- Takes a motor's torque from a line shaft into the gear room of a robot's wrist, and carries the first pinion.
- Datum: rear face of the bearing pair; forward is positive.
- Coupling hub: bore 20 mm, 6 mm keyway, from −54 to −29 mm.
- Lip seal 20 × 35 × 7 from −14 to −7 mm, with oil in front of it.
- Two 6204 ball bearings (20 × 47 × 14), side by side from 0 to 28 mm. They must locate the shaft both ways.
- Pinion: module 2, 25 teeth, 16 mm wide, bore 25 mm with an 8 mm keyway, from 62 to 78 mm. Nothing supports the shaft beyond it.
- Torque: 28 N m at peak, in both directions. Speed: up to 6,600 rpm.
- 500 shafts a year.

The pinion hangs in front of its bearings, so bending comes first. At 28 N m the tooth force is 28 / 0.025 / cos 20° = 1,190 N. It acts 49 mm from the middle of the front bearing and gives 58 N m there, or 74 MPa in the 20 mm journal. Between bearings and pinion the shaft is 28 mm thick. That stiffens the overhang and gives both the bearings and the pinion a shoulder.

A circlip behind the bearings holds them against that shoulder. Its groove lies on the coupling's side, where the tooth force no longer bends the shaft. A second circlip holds the pinion, 2.7 mm from the shaft's end.

I turn the shaft from tempered 42CrMo4, 136 mm long, and mill a keyway for the hub and one for the pinion. The same steel can be hardened locally for the seal's track. Track and journals are ground.

The seal can only go on from the coupling's end, and the bare shaft would cut its lip there. The 0.6 mm chamfer starts at 18.8 mm, about 1 mm too thick to lead the lip on, and the open keyway follows, up to 27.5 mm from the end. A longer taper would still leave the keyway, and the hub's 20 mm bore doesn't let me turn the keyed end down. So before the key goes in, the seal is slid on over a thin fitting sleeve with a tapered nose, which covers the first 30 mm of the shaft. The seal comes to rest 40 mm from the end, clear of the sleeve, which is then drawn off.

The part in CadQuery (millimetres):

```python
"""A4 pinion shaft, along z, with forward as +z. The origin is on the shaft's axis, level with the wrist's centre and 75 mm to the side of it; the rear face of the bearing pair lies at z = -512."""

import cadquery as cq

LEAD = 0.6  # lead-in chamfer
SHAFT_CLIP = {20: (19, 1.3), 25: (23.9, 1.3)}  # DIN 471: groove, slot
KEY_6 = (6, 6, 25, 3.5)  # DIN 6885 A: w, h, l, sunk
KEY_8 = (8, 7, 14, 4)
BEARING_W = 14
SHAFT_D = 20
GEAR_W = 16
PINION_D = 25
A4_WHEEL_X = -450  # rear face
PINION_END, PINION_SEAT = -566, -512


def stepped(steps, start=0, lead=LEAD):
    """The outside of a turned piece from its (diameter, up to) steps, with both ends chamfered."""
    points = []
    for d, to in steps:
        points += [(d / 2, start), (d / 2, to)]
        start = to
    (r0, z0), (r1, z1) = points[0], points[-1]
    return [(r0 - lead, z0), (r0, z0 + lead), *points[1:-1], (r1, z1 - lead), (r1 - lead, z1)]


def clipped(d, face, way):
    """The steps of a shaft up to the end of a circlip's groove; the ring bears at face and lies toward way."""
    groove, slot = SHAFT_CLIP[d]
    return [(d, min(face, face + way * slot)), (groove, max(face, face + way * slot))]


def keyway(d, z, key):
    """A keyway on the +x side of a shaft along z."""
    w, h, l, sunk = key
    return cq.Workplane("YZ", origin=(d / 2 - sunk, 0, z)).slot2D(l, w, 90).extrude(h)


# steps of (diameter, up to z)
outside = [
    *clipped(SHAFT_D, PINION_SEAT, -1),
    (SHAFT_D, PINION_SEAT + 2 * BEARING_W),
    (28, A4_WHEEL_X),
    *clipped(PINION_D, A4_WHEEL_X + GEAR_W, 1),
    (PINION_D, A4_WHEEL_X + GEAR_W + 4),
]

# its seal goes on over a fitting sleeve, before the hub's key
result = (
    cq.Workplane("XZ")
    .polyline([(0, PINION_END), *stepped(outside, PINION_END), (0, outside[-1][1])])
    .close()
    .revolve(360, (0, 0), (0, 1))
    .cut(keyway(SHAFT_D, PINION_END + 15, KEY_6))
    .cut(keyway(PINION_D, A4_WHEEL_X + GEAR_W / 2, KEY_8))
)
```
